This strip closes one sloping corner of a hollow column foot, between two broad panels. Coordinates are from the column's axis and the floor.

Its inner face meets the base plate along a line from (222, −247) to (272, −197) at 52 mm height. At 790 mm it meets the column's neck along a line from (114, −125) to (125, −114). The neighbouring panels' inner edges run straight between those ends, and those seams are welded from outside.

The opposite corner is the mirror image. The whole column carries 13 kN downward and at worst 6 kN sideways at 1,770 mm height. It is painted after welding. 320 pieces a year cover both hands.

The end lines give a tapering strip: 71 mm wide at the foot, 16 at the neck and 756 high. The narrow end sits about 18 mm off the wide end's middle, so the strip has a hand. A flat blank without bevels can simply be turned over for the mirrored corner, and one drawing serves both.

I choose 8 mm S235 plate. At the neck the sideways load makes 6 kN x 0.98 m = 5.9 kN m. A 250 mm neck with 8 mm walls sees about 10 N/mm² from that and the weight together, so strength is not the limit.

The strip is laser cut with square edges. Its inner corners touch the neighbouring panels and leave an open vee outside, which the weld fills. The edges need no breaking, because they disappear in the welds.

The model, in CadQuery:

```python
"""Outer corner strip, drawn lying flat: its inner face is z = 0, and its foot runs along x from the corner that stands at (222, -247) on the base plate; y points to the neck."""

import cadquery as cq

BEAM = 250
HALF = BEAM / 2
BASE_Z = 32
BASE_T = 20
PYRAMID_Z, PANEL_T = 790, 8
PYRAMID_FOOT = (272, -247, 517, 50)  # half width, outer side, inner side, corner
PYRAMID_NECK = (HALF, -HALF, HALF, 11)


def octagon(half, outer, inner, corner):
    right = [(half - corner, outer), (half, outer + corner), (half, inner - corner), (half - corner, inner)]
    return right + [(-x, y) for x, y in right[::-1]]


def facet(k):
    """The inner face of the pyramid's k-th panel: its four corners, in its own plane. The outer corner welds fill the vees."""
    foot = [cq.Vector(x, y, BASE_Z + BASE_T) for x, y in octagon(*PYRAMID_FOOT)]
    neck = [cq.Vector(x, y, PYRAMID_Z) for x, y in octagon(*PYRAMID_NECK)]
    corners = [foot[k - 1], foot[k], neck[k], neck[k - 1]]
    along = corners[1] - corners[0]
    plane = cq.Plane(origin=corners[0], xDir=along, normal=along.cross(corners[3] - corners[0]))
    return [plane.toLocalCoords(c).toTuple()[:2] for c in corners]


k = 1

result = cq.Workplane("XY").polyline(facet(k)).close().extrude(PANEL_T)
```
